In a robot's elbow, a motor beside the joint turns a hollow reducer through a spur pair. This gear sits on the reducer's input.

Datum: the input's end face and axis.

- Input shaft: 70 mm outside, with six M5 threads on a 56 mm circle in its end.
- A standing cable sleeve, 40 mm outside, passes through the middle.
- Mating pinion: module 2, 37 teeth, 20°, 105 mm away. Its teeth reach from 3 mm behind the end face to 17 mm ahead of it.
- Room: a bore of 145 mm, with its floor 24 mm ahead.
- Up to 19 N·m at the wheel and 2,450 rpm, in both directions, in oil.

Yearly quantity: 60.

With 105 mm between axes and 37 teeth opposite, the wheel gets 68 teeth. Its tips measure 140 mm and leave 2.5 mm to the bore.

The load is light: 19 / 0.068 = 280 N, or about 17 MPa in the tooth roots. Tempered 42CrMo4, hobbed last, is enough, and the disc stays solid because a turned web would only add work.

A recess 70 mm wide and 2 mm deep slips over the input shaft and centres the wheel, so the teeth run true without dowels. Six M5 screws clamp it; at about 6 kN each they hold 5.4 kN by friction, against 680 N at their circle. Their heads sink 6 mm, to below the wheel's face, and turn clear of the floor.

The middle is bored to 41 mm, which leaves 0.5 mm all round the sleeve. The toothed width is 18 mm, 1 mm inside the pinion's at each end.

CAD program (CadQuery, mm):

```python
"""Elbow wheel. Its back lies on z = 0, 2 mm behind the input's end face, which is at z = 2; +z points ahead, away from the input."""

import math
import cadquery as cq

CLEAR = {5: 5.5}  # ISO 273
COUNTERBORE = {5: 10}  # DIN 974
LEAD_IN = 0.5

# The reducer's hollow input
INPUT_D = 70
BORE = 42
INPUT_SCREWS = (56, 6, 5)  # bolt circle, count, thread

MODULE = 2
TEETH = 68
WIDTH = 18
THINNING = 0.025  # of a tooth, in modules
GEAR_SPIGOT = 2

radius = MODULE * TEETH / 2
tip = radius + MODULE
backlash = THINNING * MODULE
base, root = radius * math.cos(math.radians(20)), radius - 1.25 * MODULE
slope = math.tan(math.radians(20))
run = 1.25 * MODULE / slope
low = math.hypot(root, run)


def involute(r):
    angle = math.acos(min(base / r, 1))
    return math.tan(angle) - angle


def flank(k, side, r):
    half = (math.pi * MODULE / 2 - backlash) / (2 * radius) + involute(radius) - involute(r)
    angle = 2 * math.pi * k / TEETH + side * half
    return r * math.cos(angle), r * math.sin(angle)


def hollow(k, side, rolled):
    """The root's curve, which the corner of the hob leaves as it rolls by."""
    corner = MODULE * (math.pi / 4 - 1.25 * slope) + backlash / 2
    angle = 2 * math.pi * k / TEETH + side * (math.pi / TEETH - math.atan(rolled / root) - (corner - rolled) / radius)
    return math.hypot(root, rolled) * math.cos(angle), math.hypot(root, rolled) * math.sin(angle)


def teeth():
    """Involute teeth of 20 degrees round z; one tooth lies on +x."""
    radii = [low + (tip - low) * (k / 5) ** 1.5 for k in range(6)]
    outline = cq.Workplane("XY").moveTo(*hollow(0, -1, 0))
    for k in range(TEETH):
        outline = (
            outline.threePointArc(hollow(k, -1, 0.6 * run), flank(k, -1, low))
            .spline([flank(k, -1, r) for r in radii[1:]], includeCurrent=True)
            .lineTo(*flank(k, 1, tip))
            .spline([flank(k, 1, r) for r in radii[-2::-1]], includeCurrent=True)
            .threePointArc(hollow(k, 1, 0.6 * run), hollow(k, 1, 0))
            .lineTo(*hollow(k + 1, -1, 0))
        )
    return outline.close().extrude(WIDTH)


# It is centred on the reducer's hollow input and screwed to it.
wheel_bore = (
    cq.Workplane("XZ")
    .polyline([
        (0, 0),
        (INPUT_D / 2 + LEAD_IN, 0),
        (INPUT_D / 2, LEAD_IN),
        (INPUT_D / 2, GEAR_SPIGOT),
        (BORE / 2 - 0.5, GEAR_SPIGOT),
        (BORE / 2 - 0.5, WIDTH),
        (0, WIDTH),
    ])
    .close()
    .revolve(360, (0, 0), (0, 1))
)

across, count, d = INPUT_SCREWS
result = (
    teeth()
    .cut(wheel_bore)
    .faces(">Z")
    .workplane(origin=(0, 0, 0))
    .polarArray(across / 2, 0, 360, count)
    .cboreHole(CLEAR[d], COUNTERBORE[d], d + 1)
)
```
